- Closes the top of a drone's canopy against rain and sun. Heights run up from the canopy's foot.
- It is glued into a ring of ABS walls that ends at 224 mm. There, the ring's inside is a hexagon: its points at nose and tail lie 631 mm from the centre, and its left and right sides 401 mm.
- The four diagonal walls lean in by 31 degrees and the two sides by 40 degrees. Their inner corners have a 5 mm radius.
- Three ABS ribs, 1.5 mm thick and 22 mm high, are glued across its inside, from side to side: one at the centre, and one 150 mm ahead of it and behind it. They follow the flat top and both side slopes.
- Aerials inside reach 205 mm height, up to 134 mm from the centre. Radio signals must pass.
- The whole drone has to slide under a shelf, which leaves 400 mm above the canopy's foot.
- Gusts of 12 m/s pull on it with up to about 80 N.
- 50 a year.

This is a shallow dish, about 1.28 m long, 0.83 m wide and 90 mm deep, with every wall leaning outward. That suits thermoforming: one simple tool, no undercuts, and a straight pull. At 50 a year, an injection mould of this size is out of the question. ABS lets the aerials work and bonds to the ABS ring.

The edge starts at 210 mm height and follows the ring's slopes, with 0.2 mm for the glue. The lap is 14 mm high and runs all round, so 80 N hardly loads it. The crown's outer corners have a radius of nearly 13 mm, so they can't jam in the ring's tighter bends; glue fills the difference.

Above the lap, the faces slope at about 30 degrees to a flat top at 300 mm. That clears the aerials well and sheds water from the slopes. The wall is 1.4 mm, formed from 1.5 mm sheet and painted. Alone, so thin a flat top would sag, hold water and flutter in gusts, so the crown must not fly without its three ribs.

The part in CadQuery (millimetres):

```python
"""Canopy crown. Its edge laps inside the ring of walls."""

import math

import cadquery as cq

CANOPY_FOOT, CANOPY_SHOULDER, CANOPY_CROWN = (0, 816, 586), (225, 622, 394), (295, 438, 275)
CROWN_R = 4.8
CROWN_EASE = 8
CROWN_WALL = 1.4
CROWN_LAP = 15


def hexagon(z, nose, side):
    return [(0, -nose, z), (side, side - nose, z), (side, nose - side, z), (0, nose, z), (-side, nose - side, z), (-side, side - nose, z)]


def frustum(lower, upper):
    """The slopes through two rows, set in by the ease and run from the foot to the top."""
    (z0, nose0, side0), (z1, nose1, side1) = lower, upper
    nose_slope = (nose1 - nose0) / (z1 - z0)
    side_slope = (side1 - side0) / (z1 - z0)
    rows = []
    for z in (CANOPY_FOOT[0], CANOPY_CROWN[0] - CROWN_EASE):
        nose = nose0 + nose_slope * (z - z0) - CROWN_EASE * math.hypot(math.sqrt(2), nose_slope)
        side = side0 + side_slope * (z - z0) - CROWN_EASE * math.hypot(1, side_slope)
        rows.append([cq.Vector(*corner) for corner in hexagon(z, nose, side)])
    bottom, top = rows
    outlines = [bottom, top]
    for i in range(6):
        j = (i + 1) % 6
        outlines.append([bottom[i], bottom[j], top[j], top[i]])
    faces = [cq.Face.makeFromWires(cq.Wire.makePolygon(points, close=True)) for points in outlines]
    return cq.Workplane(obj=cq.Solid.makeSolid(cq.Shell.makeShell(faces)))


core = frustum(CANOPY_FOOT, CANOPY_SHOULDER).intersect(frustum(CANOPY_SHOULDER, CANOPY_CROWN))


def dome(radius):
    """The faceted body, rounded that far outside its sharp form and hollow at the core."""
    return core.solids().shell(radius + CROWN_EASE, kind="arc")


above_rim = (
    cq.Workplane("XY")
    .workplane(offset=CANOPY_SHOULDER[0] - CROWN_LAP)
    .box(2000, 2000, 200, centered=(True, True, False))
)

crown = dome(CROWN_R).cut(dome(CROWN_R - CROWN_WALL)).intersect(above_rim)

result = crown
```
